The visible ring between a robot joint's cast housing and its cap.

- Datum: the housing's mouth, z = 0, on the joint's axis. All three pieces are 148 across outside, but above the arm port the housing's rim cuts through the blend into the port and stands up to 1.1 mm proud.
- The housing ends on a slanted plane, z = 174 on the arm-port side and 110 opposite. Its bore there is as cast, nominally 139.
- The cap starts on another slant, z = 180 on the port side and 138 opposite. Its bore is a true 139. Its inner ribs start 4 mm above that plane.
- The cap's screws clamp the stack. A 2.4 mm soft sponge cord seals each joint face, 70.8 from the axis, and needs 0.15 N/mm.
- Leads rise inside, up to 62 mm from the axis.
- IP54, wet wiping, light knocks. 80 a year.

Two different slants make a wedge ring, 28 high on one side and only 6 on the other. Printing PA12 from powder gives that shape without a mould, and paint closes its surface against wiping.

The outside is flush at 148, except above the arm port, where the housing's blend leaves a ledge of up to 1.1 mm under the ring. Inside, a sleeve stands 3 mm past both faces. At the top it is 138.2 across and 1.6 thick, and centres the ring in the cap with 0.4 a side. At the bottom it is 137 across and 1 thick, with 1 mm of play, because a cast bore can't be trusted to centre anything; there it only laps the gap. The upper lap stops 1 mm short of the cap's ribs.

Each face has a groove, 3 wide and 1.7 deep, so the 2.4 mm cord is squeezed by 0.7 when the faces meet. At the thin side about 2.6 mm of nylon is left between the grooves.

The bore of 135 leaves 5.5 mm to the leads.

The part in build123d (millimetres):

```python
"""Large mid cover."""

from dataclasses import dataclass
from build123d import *

BAND_T = 1.6
HUB_Z = 6.5
PILOT = 2
FRONT_BEARING, REAR_BEARING, TUBE_BEARING = (35, 47, 7), (25, 37, 7), (15, 21, 4)  # 6807, 6805, 6702
PLATE_T = 6
PLATE_LIP = 1
BEARING_SPRING = (31, 36.6, 1)
ENCODER_SPIGOT = (21, 1.5)
MOTOR_ENCODER_T = 2.5
ENCODER_T = 5
READER_H = 0.9
READER_GAP = 0.4
STANDOFF_L = 12
BOARD_T = 1.6
CAP_TOP_T = 3
SLEEVE_T = 1.6
SLEEVE_LAP = 3
SLEEVE_PLAY, CAST_PLAY = 0.4, 1  # a side: the mid cover's sleeve in the cap, and in the housing's cast bore
CORD_GROOVE = (3, 1.7)
CORD_IN = 1.3


@dataclass(frozen=True)
class DriveStage:
    """A drive board, and the motor leads that go with it."""
    name: str
    amps: int  # all day
    radius: float
    flat: float
    plug_y: float
    plug_pitch: float
    lead_d: float
    lead_hole: float


MAIN = DriveStage("Main", amps=17, radius=48, flat=42, plug_y=-38.5, plug_pitch=10.5, lead_d=2.3, lead_hole=6.5)


@dataclass(frozen=True)
class JointSize:
    """One size of joint. z runs from the housing's mouth, where the output is, to the cap; the port looks along +x."""
    name: str
    radius: float
    neck: float  # mouth to the port's axis
    port: float  # axis to the port's face
    top: float
    wall: float
    blend: float
    rim: tuple  # height of the housing's slanted rim opposite the port and at the port
    trim: tuple  # the same for the mid cover
    crown: float  # radius of the cap's edge
    band: float  # width of the band over the port's screws
    port_r: float  # this and all below is inside
    port_screws: tuple  # thread, length, count
    port_pin: int  # diameter of the shear pins, one between every second pair of screws
    skirt_r: float
    seal_r: float
    pass_r: float
    ring: float  # height of the ring that the gear case is screwed to
    case_t: float
    case_screws: tuple  # thread, length, count, circle
    bearing: tuple  # outer diameter, inner ring's diameter, width, pilots' diameters for output flange and gear case
    output_screws: tuple
    gear: int  # size of the strain wave set
    spline: tuple  # outer diameter, width, pitch diameter, cup length, pilot diameter
    spline_screws: tuple
    spline_grip: float
    boss: tuple  # flexspline's boss: diameter, height, bore
    boss_screws: tuple
    wave_screw: int
    motor: tuple  # outer diameter, stack, end winding, air gap diameter, rotor bore, bare rim
    case_r: float
    floor: float
    grams: tuple  # strain wave set, output bearing, stator, rotor
    torque: tuple  # motor all day, joint rated, joint peak
    winding: tuple  # rpm, A all day, A at peak
    stage: DriveStage
    star_spring: str

    wide = property(lambda s: s.bearing[0] > s.case_screws[3])  # the case screws pass through the output bearing too
    inner_top = property(lambda s: HUB_Z + s.bearing[2])
    outer_top = property(lambda s: s.inner_top - 0.5)
    seat = property(lambda s: s.outer_top + s.case_t)
    spline_z = property(lambda s: s.inner_top + s.spline[3])
    motor_z = property(lambda s: s.spline_z + s.spline[1])
    front_z = property(lambda s: s.motor_z + PILOT + 1.4)
    front_top = property(lambda s: s.front_z + FRONT_BEARING[2])
    steady_z = property(lambda s: s.front_z - 1.5 - TUBE_BEARING[2])
    stack_z = property(lambda s: s.motor_z + s.floor + 1 + s.motor[2])
    plate_top = property(lambda s: s.stack_z + s.motor[1] + s.motor[2] + 1 + PLATE_T)
    rear_z = property(lambda s: s.plate_top - PLATE_LIP - BEARING_SPRING[2] - REAR_BEARING[2])
    board_z = property(lambda s: s.plate_top + STANDOFF_L)
    board_top = property(lambda s: s.board_z + BOARD_T)
    shaft_end = property(lambda s: s.board_z - READER_H - READER_GAP - MOTOR_ENCODER_T + ENCODER_SPIGOT[1])
    post_top = property(lambda s: s.board_top + STANDOFF_L)
    tube_top = property(lambda s: s.board_top + READER_H + READER_GAP + ENCODER_T)
    plate_r = property(lambda s: (s.motor[0] / 2 + s.case_r) / 2)
    lead_r = property(lambda s: (s.motor[0] - s.stage.lead_hole) / 2 - 1)
    band_r = property(lambda s: s.radius - BAND_T)


LARGE = JointSize("Large", radius=74, neck=93, port=102, top=190, wall=4.5, blend=14, rim=(110, 174), trim=(138, 180), crown=8, band=12,
                  port_r=66, port_screws=(4, 14, 12), port_pin=6, skirt_r=70, seal_r=65, pass_r=58.5, ring=19, case_t=7, case_screws=(5, 35, 12, 127),
                  bearing=(139, 106, 22, 48, 112), output_screws=(8, 20, 8, 84), gear=32, spline=(110, 14, 81.3, 23.8, 85), spline_screws=(5, 40, 12, 100), spline_grip=8,
                  boss=(52, 7, 26), boss_screws=(8, 16, 8, 40), wave_screw=25, motor=(100, 28, 6, 75, 62, 2.5), case_r=57, floor=15,
                  grams=(890, 2100, 720, 310), torque=(4.3, 281, 433), winding=(2000, 17, 27), stage=MAIN, star_spring="Main")
UP = (Align.CENTER, Align.CENTER, Align.MIN)
Y = Vector(0, 1, 0)


def slant(s, heights, lift=0):
    """The slanted plane of a rim."""
    far, near = heights
    return Plane((0, 0, (far + near) / 2 + lift), z_dir=(far - near, 0, 2 * s.radius))


def cord_line(s, heights):
    """The plane of a rim, and the half axes of the ellipse on which its sealing cord lies."""
    rim, r = slant(s, heights), s.radius - s.wall + CORD_IN
    return Plane(rim.origin, x_dir=Y.cross(rim.z_dir), z_dir=rim.z_dir), r / rim.z_dir.Z, r


s = LARGE

sleeve = s.radius - s.wall - SLEEVE_PLAY
with BuildPart() as band:
    Cylinder(s.radius, s.top, align=UP)
    split(bisect_by=slant(s, s.rim), keep=Keep.TOP)
    split(bisect_by=slant(s, s.trim), keep=Keep.BOTTOM)
with BuildPart() as cover:
    Cylinder(sleeve, s.top, align=UP)  # the sleeve centres it in the cap
    split(bisect_by=slant(s, s.rim), keep=Keep.TOP)
    Cylinder(s.radius - s.wall - CAST_PLAY, s.top, align=UP)  # and laps into the housing
    split(bisect_by=slant(s, s.rim, -SLEEVE_LAP), keep=Keep.TOP)
    split(bisect_by=slant(s, s.trim, min(SLEEVE_LAP, s.top - s.trim[1] - CAP_TOP_T - 1)), keep=Keep.BOTTOM)
    add(band.part)
    Cylinder(sleeve - SLEEVE_T, s.top, align=UP, mode=Mode.SUBTRACT)
    for heights, side in ((s.rim, 1), (s.trim, -1)):  # grooves of the sealing cords
        (plane, a, b), half = cord_line(s, heights), CORD_GROOVE[0] / 2
        with BuildSketch(plane):
            Ellipse(a + half, b + half)
            Ellipse(a - half, b - half, mode=Mode.SUBTRACT)
        extrude(amount=side * CORD_GROOVE[1], mode=Mode.SUBTRACT)

result = cover.part
```
